- Carries two of a blower's four rubber mounts above a cabinet's stainless floor.
- Datum: the floor, and the middle of the rail. The mounts stand on its centreline at ±150 mm. Each is 20 mm across, with an M6 stud pointing 18 mm down and 3 mm nuts on it.
- The blower is slid in first, then the mounts are brought in from the rail's ends. The undersides of the mounts are then 33 mm above the floor; turning the nuts lifts them to 41 mm and presses the blower against its outlet gasket.
- There is little room for hands beneath the blower.
- Floor screws with 10.5 mm heads may lie 50 mm to one side of the centreline.
- Load: an estimated 16 kg blower, 40 N a mount, running at 2,800 rpm.
- Room air, indoors.
- 800 a year.

The mounts have to go in sideways under a blower that is already there, and then work as jacks. So the rail has a 6.6 mm slot at each end, open outward. A mount slides in with both nuts already on its stud, one above the rail and one below. With a closed hole, the lower nut would have to be started by feel underneath.

The rail is a channel, 60 mm wide and 30 mm high, laser cut and folded from 2 mm 304 sheet, with its legs welded to the stainless floor.

- **Height:** 30 mm plus one 3 mm nut puts the mount at 33 mm, the low position. The stud's tip then still clears the floor by 15 mm.
- **Length:** 340 mm puts each mount only 20 mm from an end, where a spanner reaches both nuts.
- **Width:** 60 mm gives the upright mounts a broad footing and stays about 15 mm clear of the floor screws' heads.

The model, in CadQuery:

```python
"""Mount rail. A mount's stud slides into the slot at each end, and is locked between two nuts.

Drawn upside down: z = 0 is the top face, 30 mm above the floor once fitted, and the legs point to +z.
"""

import cadquery as cq

PLATE = 2
MOUNT_YS = (-110, 190)
MOUNT_RAIL_W, MOUNT_RAIL_H, SKID_L = 60, 30, 340
CLEAR = {3: 3.2, 3.5: 4, 4: 4.5, 4.8: 5.5, 5: 5.5, 6: 6.6, 8: 8.2}


def span(window):
    return window[1] - window[0]


def channel(t, w, h, length):
    """A folded channel along Y, open at the top, with an inside bend radius of t."""
    inside = (
        cq.Workplane("XY", origin=(0, 0, t))
        .box(w - 2 * t, length, h, centered=(True, True, False))
        .edges("|Y and <Z")
        .fillet(t)
    )
    return (
        cq.Workplane("XY")
        .box(w, length, h, centered=(True, True, False))
        .edges("|Y and <Z")
        .fillet(2 * t)
        .cut(inside)
    )


slots = (
    cq.Workplane("XY")
    .rarray(1, SKID_L, 1, 2)
    .slot2D(SKID_L - span(MOUNT_YS) + CLEAR[6], CLEAR[6], 90)
    .extrude(PLATE)
)

rail = channel(PLATE, MOUNT_RAIL_W, MOUNT_RAIL_H, SKID_L).cut(slots)

result = rail
```
